A pool cleaner's central tube carries the rest and leans at 49.5° to the floor; stations run along its axis from a point 5 mm above it. A soft foot pad grips it in a level octagonal recess, 129 by 140 mm and 3.4 mm high, 31.8 mm up, its rear edge 43 mm behind that point; a sleeve, the saddle, slides on from above, bored 78.2 mm at station 85 and 66.2 mm at 205, where it steps in to 63.8 mm, with a slot at the rear that narrows to 3.4 mm at 119. A float collar follows, bored 63 mm up to 239.5, with a 4 mm air hole at 228, and a hand nut with click teeth and a 56 by 4 mm thread holds both from 249 to 267. From below comes a cartridge with 71.9 mm shoulders that suction pulls up to station 91, a 2 mm fin on the keel side (the one the tube leans to), two sprung side buttons between 32 and 61, and a 3 mm O-ring on a 41 mm groove at 249. The hose pulls 100 N across at station 422; 30,000 a year, in chlorinated water.

Everything enters from one end or the other, so the part is a tapering tube in injection-moulded PP, which stands chlorine. Two mould halves form the outside, the button windows and the thread. One long core draws through the foot, so the bore only ever narrows upward.

A step 1.9 mm deep at station 91 stops the cartridge, and a slot that narrows from 13 to 2.6 mm guides its fin. A chamfer at the mouth presses the buttons in. The foot flange fills the pad's recess, and a 3 mm key on the tube clocks the sleeve.

Walls are about 2.5 mm, and 4 mm at the neck under the thread. Just above the step the wall is 4.2 mm and thins to 2.5 mm by station 135; at the upper end of the fin's slot only 1.7 mm is left. With the foot held, the hose's pull gives 100 N × 377 mm = 37.7 N m at the windows. That is 3.5 MPa in the plane of the lean, and under 6 MPa sideways, where the windows take the outer fibres. Two small ribs on the neck give the nut's teeth something to click over.

The part in build123d (millimetres):

```python
"""Body. The leaning tube that carries everything, with its foot flange, two button windows and the threaded neck.
The floor is z = 0. Stations start at x = 21.5, z = 5, and the tube leans towards -x; "u" is measured across its axis, towards +x and up."""

import math
from functools import cache
from build123d import *

LEAN, AXIS_X, AXIS_Z = 49.5, 21.5, 5
UP = Vector(-math.cos(math.radians(LEAN)), 0, math.sin(math.radians(LEAN)))
BACK = Vector(UP.Z, 0, -UP.X)
AXIS = Plane((AXIS_X, 0, AXIS_Z), x_dir=BACK, z_dir=UP)
BODY_AXIS = Axis(AXIS.origin, UP)
WALL = 2.5
PLAY = 0.2
PAD_HALF, PAD_CORNER, PAD_SHOULDER, PAD_NOSE = 67.5, 28, -41.5, -78
FLANGE_LOW, FLANGE_TOP, FLANGE_INSET = 31.8, 35.2, 3  # the flange's edge lies in a groove
SADDLE_R, SADDLE_AT, TAPER = 41.6, 85, 0.05  # the saddle's cone: its radius at a station, and its slope
FOOT_R, STEP_AT, SEAM = 39.8, 205, 239.5
NECK_TOP, NECK_BORE_R, NECK_HOLE_R, SHOULDER_AT = 268, 23, 17.5, 235
THREAD_D, THREAD_PITCH, THREAD_DEPTH, THREAD_FROM, THREAD_TURNS = 56, 4, 1, 250, 4  # a closure thread on a neck wall of 4 mm
THREAD_CREST = 1.2
THREAD_FLANK = 30
THREAD_DRAFT = 1
CLICK_R = 30.2
CLICK_BITE = 0.35
CLICK_H = 4.5
KEY_W, KEY_FROM, KEY_TO = 3, 87, 118  # clocks the saddle
BUTTON = [(-10, 49.5), (-7.5, 54.5), (-3, 59), (2.5, 61), (8, 59.5), (12.5, 53), (14.3, 42), (13.4, 32.5)]  # u, station
BUTTON_LEDGE = 2.8  # the square corner by which it catches in the window
LEAD_IN = 1.5  # the chamfer of the body's mouth that presses the buttons in
REST_AT, REST_R, REST_STEP = 91, 36.3, 1.9  # the step in the bore on which the cartridge rests
KEYWAY_L, KEYWAY_W, KEYWAY_MOUTH = 16, 2.6, 16  # the flared slot in that step for the cartridge's fin
VENT_AT, VENT_D = (21, 228), 4  # on the +y side; it lets the air out from round the cartridge


def point(u, station):
    return tuple(AXIS.from_local_coords((u, 0, station)))


def at(station, turn=0):
    return AXIS.location * Pos(0, 0, station) * Rot(0, 0, turn)


def side_view(points):
    """Points given as (u, station), as (x, z)."""
    return [point(*p)[::2] for p in points]


def cone_r(station):
    """Outside radius of the saddle and the float collar."""
    return SADDLE_R - TAPER * (station - SADDLE_AT)


def slope(degrees):
    return math.tan(math.radians(degrees))


def curve(points, y=0, closed=False):
    return Edge.make_spline([Vector(x, y, z) for x, z in points], periodic=closed)


def beside(points, by, closed=False, count=14):
    """Points on a curve that runs parallel to the one through the given points, on its right."""
    edge = curve(points, closed=closed)
    steps = [k / (count - (not closed)) for k in range(count)]
    return [((edge @ t).X + by * (edge % t).Z, (edge @ t).Z - by * (edge % t).X) for t in steps]


def bounded(y, *runs):
    """A face at y inside runs of (x, z): each run is a spline, and straight lines link the runs."""
    edges = []
    for run, after in zip(runs, runs[1:] + runs[:1]):
        if len(run) > 2:
            edges.append(curve(run, y))
        elif len(run) == 2:
            edges.append(Edge.make_line(*((x, y, z) for x, z in run)))
        if math.dist(run[-1], after[0]) > 1e-6:
            edges.append(Edge.make_line((run[-1][0], y, run[-1][1]), (after[0][0], y, after[0][1])))
    return Face(Wire(edges))


def polygon(points, y=0):
    return bounded(y, *([p] for p in points))


def on_axis(profile):
    """A section of (radius, station), to be revolved about the body axis."""
    return polygon(side_view(profile))


def octagon(inset, z, corner):
    """The pad's outline at height z, moved inward."""
    half, k = PAD_HALF - inset, inset * slope(22.5)
    front = PAD_HALF - (PAD_SHOULDER - PAD_NOSE)
    side = [(half, PAD_CORNER - k), (PAD_CORNER - k, half), (PAD_SHOULDER + k, half), (PAD_NOSE + inset, front - k)]
    face = Face(Wire.make_polygon([(x, y, z) for x, y in side] + [(x, -y, z) for x, y in side[::-1]]))
    return face.fillet_2d(corner, face.vertices())


def body_r(station):
    """Outside radius of the body under the saddle."""
    return cone_r(station) - WALL - PLAY


def foot_r(station):
    """Outside radius of the body below the saddle."""
    return FOOT_R + (body_r(SADDLE_AT) - FOOT_R) * (station + 20) / (SADDLE_AT + 20)


def thread_r(station):
    """Major radius of the neck's thread, which tapers for the nut's draft."""
    return THREAD_D / 2 - slope(THREAD_DRAFT) * (station - THREAD_FROM)


def thread_turns(crest_r, width, z, turns):
    """A thread's ridge about Z, from the radius and the width of its crest; its root is sunk a little into its core."""
    depth, steps = THREAD_DEPTH + 0.4, 36
    crest, root = width / 2, width / 2 + depth * slope(THREAD_FLANK)
    tooth = polygon([(crest_r, z - crest), (crest_r - width * slope(3 * THREAD_DRAFT), z + crest), (crest_r - depth, z + root), (crest_r - depth, z - root)])
    rises = [THREAD_PITCH * k / steps for k in range(round(turns * steps) + 1)]
    with BuildPart() as ridge:
        loft([Rot(0, 0, 360 * rise / THREAD_PITCH) * Pos(-rise * slope(THREAD_DRAFT), 0, rise) * tooth for rise in rises])
    return ridge.part


SEAT_LOW_R, SEAT_TOP_R, NECK_R = body_r(STEP_AT) - 1.2, body_r(SEAM), thread_r(NECK_TOP) - THREAD_DEPTH
BODY_BORE = [(0, -60), (FOOT_R - WALL + 0.5, -60), (REST_R, REST_AT), (REST_R - REST_STEP, REST_AT), (body_r(135) - WALL, 135),
             (body_r(STEP_AT - 8) - WALL, STEP_AT - 8), (SEAT_LOW_R - WALL, STEP_AT), (SEAT_TOP_R - WALL, SHOULDER_AT - 3.5),
             (NECK_BORE_R + 1, SEAM - 1.3), (NECK_BORE_R + 0.1, SEAM + 1.5), (NECK_BORE_R - 0.15, NECK_TOP - WALL),
             (NECK_HOLE_R + 0.1, NECK_TOP - WALL), (NECK_HOLE_R, NECK_TOP), (0, NECK_TOP)]
NECK_ROOT_R = thread_r(SEAM) - THREAD_DEPTH
NECK = [(SEAT_TOP_R, SHOULDER_AT), (NECK_ROOT_R + 1.7, SEAM - 0.8), (NECK_ROOT_R + 0.7, SEAM + 0.4), (NECK_ROOT_R + 0.1, SEAM + 1.8),
        (NECK_ROOT_R - 0.1, SEAM + 3.5), (NECK_R, NECK_TOP)]  # a cone and a blend lead from the collar's seat into the neck


def button_section(y, grow, plane_points=list):
    """The D-shaped release button at y."""
    arch = beside(BUTTON, -grow, count=12)
    drop = grow * 1.1
    arch[0], arch[-1] = (arch[0][0] - 0.4 * drop, arch[0][1] - 0.9 * drop), (arch[-1][0] - 0.1 * drop, arch[-1][1] - 1.1 * drop)
    return bounded(y, plane_points(arch), plane_points([(arch[-1][0] - BUTTON_LEDGE - grow, arch[-1][1])]))


def click_section(plane, tip, back, half):
    """A tooth or rib of the nut's lock, with flanks of 30 degrees from its tip and straight sides behind them."""
    shoulder = tip + math.copysign((half - 0.3) * slope(30), back - tip)
    side = [(tip, 0.3), (shoulder, half), (back, half + 0.1)]
    return plane * Face(Wire.make_polygon(side + [(x, -y) for x, y in side[::-1]]))


def heel_section(z, longer, wider):
    """The level section of the leaning tube at height z, grown outward."""
    station = (z - AXIS_Z) / UP.Z
    return Face(Wire([Edge.make_ellipse(foot_r(station) / UP.Z + longer, foot_r(station) + wider, Plane((point(0, station)[0] + 0.3, 0, z)))]))


def vent():
    """The air hole through the body and the float collar."""
    x, _, z = point(*VENT_AT)
    return Solid.make_cone(VENT_D / 2 - 0.2, VENT_D / 2 + 0.3, 25, Plane((x, 10, z), z_dir=(0, 1, 0)))


@cache
def body_outside():
    with BuildPart() as body:
        revolve(on_axis([(0, -20), (FOOT_R, -20), (body_r(SADDLE_AT), SADDLE_AT), (body_r(STEP_AT), STEP_AT), (SEAT_LOW_R, STEP_AT + 0.1),
                         *NECK, (0, NECK_TOP)]), BODY_AXIS)
        split(bisect_by=Plane.XY.offset(FLANGE_LOW))
        add(AXIS * thread_turns(thread_r(THREAD_FROM), THREAD_CREST, THREAD_FROM, THREAD_TURNS))
        for turn in (0, 180):
            loft([click_section(at(station, turn), CLICK_R + CLICK_BITE - lead, NECK_R - 0.5, 1.5)
                  for station, lead in ((SHOULDER_AT - 1, 0), (SEAM + CLICK_H - 1, 0.05), (SEAM + CLICK_H, 0.7))], ruled=True)
        with BuildPart() as flange:
            extrude(octagon(FLANGE_INSET, FLANGE_LOW, 4), FLANGE_TOP - FLANGE_LOW + 1, dir=(0, 0, 1))
            with BuildSketch(Plane.YZ):  # draft from the parting line
                Polygon((-70, FLANGE_LOW - 1), (70, FLANGE_LOW - 1), (70, FLANGE_TOP - 0.7), (0, FLANGE_TOP), (-70, FLANGE_TOP - 0.7), align=None)
            extrude(amount=100, both=True, mode=Mode.INTERSECT)
        loft([heel_section(FLANGE_TOP + up, out, out / 2) for up, out in ((-1, 4), (0.6, 1.2), (3.5, -0.3))], ruled=True)  # blend into the flange
        key = [(body_r(KEY_FROM) - 1, KEY_FROM), (body_r(KEY_FROM) + 2.2, KEY_FROM), (body_r(KEY_TO) + 1.2, KEY_TO - 2), (body_r(KEY_TO) - 1, KEY_TO)]
        extrude(on_axis(key), KEY_W / 2, both=True)
        for way in (-1, 1):
            loft([button_section(way * 31, 0.3, side_view), button_section(way * 42, 0.6, side_view)], mode=Mode.SUBTRACT)
        add(vent(), mode=Mode.SUBTRACT)
    return body.part


@cache
def body_room():
    """The bore, with the lead-in for the buttons and the slot for the cartridge's fin."""
    end = REST_AT + KEYWAY_L
    with BuildPart() as keyway:
        revolve(on_axis([(0, REST_AT - 1), (REST_R - 0.05, REST_AT - 1), (REST_R - 0.2, end), (0, end)]), BODY_AXIS)
        with BuildSketch(Plane(AXIS.origin, x_dir=(0, 1, 0), z_dir=BACK)):
            side = [(KEYWAY_MOUTH / 2, REST_AT - 2), (KEYWAY_W / 2, REST_AT + 8), (KEYWAY_W / 2 - 0.1, end + 1)]
            Polygon(*side, *[(-y, s) for y, s in side[::-1]], align=None)
        extrude(amount=-FOOT_R, mode=Mode.INTERSECT)
    with BuildPart() as room:
        revolve(on_axis(BODY_BORE), BODY_AXIS)
        add(keyway.part)
        loft([heel_section(FLANGE_LOW - 0.5, -5, LEAD_IN + 0.3 - WALL), heel_section(FLANGE_LOW + 3, -7, -0.3 - WALL)])
    return room.part


with BuildPart() as body:
    add(body_outside())
    add(body_room(), mode=Mode.SUBTRACT)

result = body.part
```
